On a drone motor the lower bearing's inner ring, 12 mm in bore and 17.1 mm outside, must be held on the shaft from below. The 12 mm shaft ends 0.4 mm inside the ring's lower face and has an M5 thread for a button-head screw with a 9.5 mm head. This part passes the rotor's lift, up to 184 N, from the shaft into the ring while both turn at up to 3,500 rpm. It mustn't touch the bearing's seal or outer ring. A fixed plate lies 9 mm below the ring's face. The motor is open to spray. 800 a year.

A thick washer is enough: it bears on the inner ring alone and takes the screw in its middle. I part it off 303 stainless bar, as it sits in an open, wet motor, and tumble it to break its edges.

At 16.5 mm across it covers most of the ring's face but stays inside its 17.1 mm edge, clear of the seal. The 5.5 mm hole clears the M5 screw.

The shaft stops 0.4 mm short, so the screw clamps the ring before the cap can reach the shaft.

Two millimetres of thickness suffice, because the cap spans only 1.25 mm between the screw head's edge and the ring's bore. The screw loads it far more than the lift: at 3 N m, usual for a stainless M5, it pulls with about 3 kN. With the lift that makes 3.2 kN, which shears 60 mm² at the head's edge with 53 MPa. Bending governs: 3.2 kN × 1.25 mm / 2π is about 640 N mm, while the 5.5 x 2 mm section yields right through only at 1,045 N mm, with 190 MPa for 303. The hole's edge may yield a little as the screw is tightened, but the cap holds. With the 2.75 mm head, the stack leaves 4.25 mm to the plate below.

The part in build123d (millimetres):

```python
"""Shaft cap."""

from build123d import *

PITCH = {3: 0.5, 4: 0.7, 5: 0.8, 6: 1.0, 8: 1.25}
CLEAR = {3: 3.4, 4: 4.5, 5: 5.5, 6: 6.6}
CAP_D = 16.5
CAP_T = 2
ON = (Align.CENTER, Align.CENTER, Align.MIN)


def drill(*bores):
    """Cuts holes in the part being built; a blind thread ends in its core hole."""
    for bore in bores:
        with Locations(Plane(bore.at, z_dir=bore.along).location):
            Cylinder(bore.d / 2, bore.thread or bore.depth, align=ON, mode=Mode.SUBTRACT)
            if 0 < bore.thread < bore.depth:
                Cylinder((bore.d - PITCH[bore.d]) / 2, bore.depth, align=ON, mode=Mode.SUBTRACT)


d = CAP_D
bore = CLEAR[5]
length = CAP_T
bores = ()
plane = Plane.XY

with BuildPart() as part:
    with BuildSketch(plane):
        Circle(d / 2)
        Circle(bore / 2, mode=Mode.SUBTRACT)
    extrude(amount=length)
    drill(*bores)

result = part.part
```
